This is the floor of an indoor robot base, 1,500 a year, with its underside 31 mm above ground that may have 20 mm sills. From the axle's middle (x right, y forward, mm), it joins wall feet with M4 threads at (±89; −95, −45, 0, 48) and 5 mm dowel holes at (±89; −70, 24), and suspension brackets with M4 threads at (±93 and ±129; 70, 94) and dowel holes at (±111; 68, 98), each pressing up with 410 N, doubled for knocks; it also takes M4 screws of bulkheads (±49, −203), (±40, 205), battery strap (±12; −190, 0), motor driver (±42; 42, 182), shelf pillars (±58; 45, 135) and wheel liners (±170 and ±184, ±104), and M6 buffers at (±111, 2). Tyres fill x 147.5 to 190.5, y −80.4 to 73.5 over their travel, and castors swing 56 mm about (±130.5, −165) and 62 mm about (±130.5, 175), the front ones reaching up to 4 mm further back as they drop.

Everything is located from this piece, so it has to be flat, stiff and able to hold threads and dowels. I make it from 6 mm mild steel, laser cut. That gives an M4 screw one and a half diameters of thread without nuts or inserts.

The walls and suspension brackets have their own threads, so their sixteen screws come up from below. Countersinks keep the heads flush, and nothing hangs down to catch on a sill. The other M4 holes and the two M6 holes are tapped. Eight 5 mm dowel holes are reamed in the same jig, because screw clearance would let the suspension sit askew.

The outline is cut back round everything that moves. The wheel wells start at x = 143.5, 4 mm inboard of the tyres, and run to y ±84. Rounded bays clear the castors. Four arms reach out to x = 194, before and behind the tyres, to carry the liners. Powder coat protects it from rust.

CAD program (CadQuery, mm):

```python
"""Base plate. The origin lies on the ground under the axle's middle; z is up."""

import cadquery as cq

SIDES = (-1, 1)
CLEAR = {2: 2.4, 3: 3.4, 4: 4.5, 5: 5.5, 6: 6.6}  # ISO 273 clearance holes
SUNK = 2.24  # ISO 10642 head, in diameters


def paired(points):
    """The points of the right side, and their mirror images before them."""
    return [(side * p[0], *p[1:]) for side in SIDES for p in points]


def grid(x, y, dx, dy):
    return [(x + i * dx, y + j * dy) for i in SIDES for j in SIDES]


BODY_LOW = 31
SHEET = 4
BASE_T = 6
BASE_TOP = BODY_LOW + BASE_T
WALL_SCREW_X = 89
WALL_END = 222
HEAD_Y = WALL_END + SHEET
WALL_FOOT_SCREWS = paired([(WALL_SCREW_X, y) for y in (-95, -45, 0, 48)])
REAR_FOOT_SCREWS, FRONT_FOOT_SCREWS = paired([(49, -203)]), paired([(40, 205)])
DOWEL_D = 5
WALL_FOOT_DOWELS = paired([(WALL_SCREW_X, y) for y in (-70, 24)])
LINER_SCREWS = [(x, side * 104) for x in (170, 184) for side in SIDES]
WHEEL_W = 43
WHEEL_X = 169
REAR_Y = -165
PIVOT_Y = 74
ROCKER_X = 111
PIVOT_SCREWS = grid(0, 8, 18, 12)
PIVOT_DOWELS = [(0, -6), (0, 24)]
DROOP_Y = 2
BATTERY_Y = -95
STRAP_SCREWS = grid(0, BATTERY_Y, 12, 95)
DRIVER_Y = 112
DRIVER_SCREWS = grid(0, DRIVER_Y, 42, 70)
PILLARS = grid(0, 90, 58, 45)


def symmetric(half):
    """An outline from its right half."""
    return half + [(-p[0], *p[1:]) for p in reversed(half)]


def moved(points, du, dv=0):
    return [(u + du, v + dv) for u, v in points]


def pivot_screws():
    return paired(moved(PIVOT_SCREWS, ROCKER_X, PIVOT_Y))


def base_dowels():
    return paired(moved(PIVOT_DOWELS, ROCKER_X, PIVOT_Y)) + WALL_FOOT_DOWELS


well = WHEEL_X - WHEEL_W / 2 - 4
# x, y and the radius of each corner
corners = symmetric([(76, -216, 4), (76, -190, 4), (68, REAR_Y, 60), (76, -128, 40), (116, -104, 60), (150, -104, 20), (165, -116, 6), (194, -116, 4),
                     (194, -84, 4), (well, -84, 6), (well, 84, 6), (194, 84, 4), (194, 118, 4), (165, 118, 10), (150, 105, 20), (112, 106, 30),
                     (96, 115, 20), (75, 124, 30), (63, 160, 60), (66, HEAD_Y, 4)])  # open round the wheels and the castors' sweep
plate = (
    cq.Workplane("XY", origin=(0, 0, BODY_LOW))
    .polyline([(x, y) for x, y, _ in corners])
    .close()
    .extrude(BASE_T)
)
for x, y, radius in corners:
    corner = cq.selectors.NearestToPointSelector((x, y, BODY_LOW + BASE_T / 2))
    plate = plate.edges("|Z").edges(corner).fillet(radius)

# countersunk from below, where the workplane's y points backwards
plate = (
    plate.faces("<Z")
    .workplane(origin=(0, 0, BODY_LOW))
    .pushPoints([(x, -y) for x, y in WALL_FOOT_SCREWS + pivot_screws()])
    .cskHole(CLEAR[4], SUNK * 4, 90)
)
plate = (
    plate.faces(">Z")
    .workplane(origin=(0, 0, BASE_TOP))
    .pushPoints(REAR_FOOT_SCREWS + FRONT_FOOT_SCREWS + STRAP_SCREWS + DRIVER_SCREWS + PILLARS + paired(LINER_SCREWS))
    .hole(4)
)
plate = (
    plate.faces(">Z")
    .workplane(origin=(0, 0, BASE_TOP))
    .pushPoints(paired([(ROCKER_X, DROOP_Y)]))
    .hole(6)
)
plate = (
    plate.faces(">Z")
    .workplane(origin=(0, 0, BASE_TOP))
    .pushPoints(base_dowels())
    .hole(DOWEL_D)
)

result = plate
```
